- Base of the fork that carries a control handle; the handle's valve block is screwed onto it.
- Datum: centre of the valve block's underside; x runs along the grip, y across.
- Valve block: 46 (x) by 50 (y), flat, with M4 threads 9 deep at (±17, ±20). Two plugs of 17 diameter at y = ±13 sit 0.5 below its surface and should be covered.
- Fork: two upright plates, 4 thick and 38 long in x, welded on at y = ±4 to ±8, on the side away from the block.
- Screws are driven from the fork's side.
- Load: 200 N from the hand at x = 80.
- Outdoor-grade coating isn't needed, but the hall is hosed.
- Yearly need: 20.

A flat plate joins the two, and laser-cut S235 can be welded to the fork. Bare, it would rust in a hosed hall, so plate and fork are painted once they are welded; ordinary paint will do.

It measures 48 x 54 with corners of radius 3, a little more than the block, and covers both plugs.

The hand's 200 N x 80 mm = 16 N m pull on the screws, which are 34 apart in x: 470 N on a pair, and 100 N more from the direct pull, or about 285 N each. From screw to fork the plate spans 12 mm. At 5 thick, with some 24 mm of width working, that bends it to about 34 MPa. An M4 x 12 screw then still has 7 mm in the block.

The holes are 5, which gives the M4 screws 1 mm of play after welding. Their heads stay 8.5 from the fork plates, so there is room for the weld and the driver.

CAD program (CadQuery, mm):

```python
"""Handle foot. z = 0 is the fork's side; the valve block lies on z = 5, where the brief has its datum."""

import cadquery as cq

FOOT_T = 5
BLOCK_LENGTH = 46
BLOCK_WIDTH = 50
FOOT_SCREW_X, FOOT_SCREW_Y = 17, 20


def corners(x, y):
    return [(x, y), (-x, y), (-x, -y), (x, -y)]


FOOT_SCREWS = corners(FOOT_SCREW_X, FOOT_SCREW_Y)

result = (
    cq.Workplane("XY")
    .rect(BLOCK_LENGTH + 2, BLOCK_WIDTH + 4)
    .extrude(FOOT_T)
    .edges("|Z")
    .fillet(3)
    .faces(">Z")
    .workplane(origin=(0, 0, FOOT_T))
    .pushPoints(FOOT_SCREWS)
    .hole(5)
)
```
